Twelve water jets on each robot screw into small sockets welded to stainless spray pipes. I need that socket.

The pipe is 20 mm outside with a 3 mm wall, and has a 10 mm cross hole for each jet. The nozzle has an M12 × 1.5 stud 10 mm long, and its 15 mm hexagon seats on your outer face. Each jet takes about 2 L/min. If the nozzles clog, the full 60 bar of the supply stands in the socket.

The jet has to point square to the pipe, so the socket should locate itself before welding. It lives in dirty water and gets knocked. Volume is 720 a year.

At 720 a year this should come off the lathe nearly complete, so it is all round: 18 mm stainless bar, the same metal family as the pipe for a sound weld.

A 9.98 mm nose, 6 mm long, slides into the 10 mm hole and passes the 3 mm wall. The flat shoulder rests on the round pipe only along its top, which holds the socket square lengthwise. Around the pipe only the nose can do that, and the hole's sides lie from 1.3 to 5.1 mm below the pipe's top. A 4 mm nose with 0.2 mm of play would touch them over only about 2.2 mm and could lean by 0.2 / 2.2, or 5°. This one touches them over their full 3.8 mm. Turn it to f7, 9.972 to 9.987 mm; I ask the pipe's designer to have the holes reamed to 10 H7, at most 10.015 mm. The play is then 0.043 mm at most and the lean 0.043 / 3.8, under 0.7°, so the socket locates itself without a jig. The nose fills 15% of the pipe's 14 mm bore; even the 24 L/min of all twelve jets would pass it at only 3.1 m/s. The weld must fill the wedge under the shoulder, which opens to 5.6 mm at the rim on both sides of the pipe.

The body is 24 mm long. Its M12 thread is 15 mm deep, 5 mm more than the stud, so the hexagon seats before the thread ends. The wall outside the thread is 3 mm; at 60 bar it sees about 6 × 6 / 3 = 12 MPa, so knocks decide it rather than pressure. A 6 mm bore feeds the nozzle at only 1.2 m/s and wastes little of the jet's pressure.

The part in CadQuery (millimetres):

```python
"""Nozzle socket."""

import cadquery as cq

SOCKET_D, SOCKET_L, SOCKET_NOSE, NOZZLE_THREAD = 18, 24, 10, 12

# the nose, f7 in a hole H7, holds the socket square around the pipe
nose = cq.Workplane("XY").circle((SOCKET_NOSE - 0.02) / 2).extrude(-6)

socket = (
    cq.Workplane("XY")
    .circle(SOCKET_D / 2)
    .extrude(SOCKET_L)
    .union(nose)
    .faces("<Z or >Z")
    .edges()
    .chamfer(0.5)
    .faces(">Z")
    .workplane()
    .cboreHole(6, NOZZLE_THREAD, 15)
)

result = socket
```
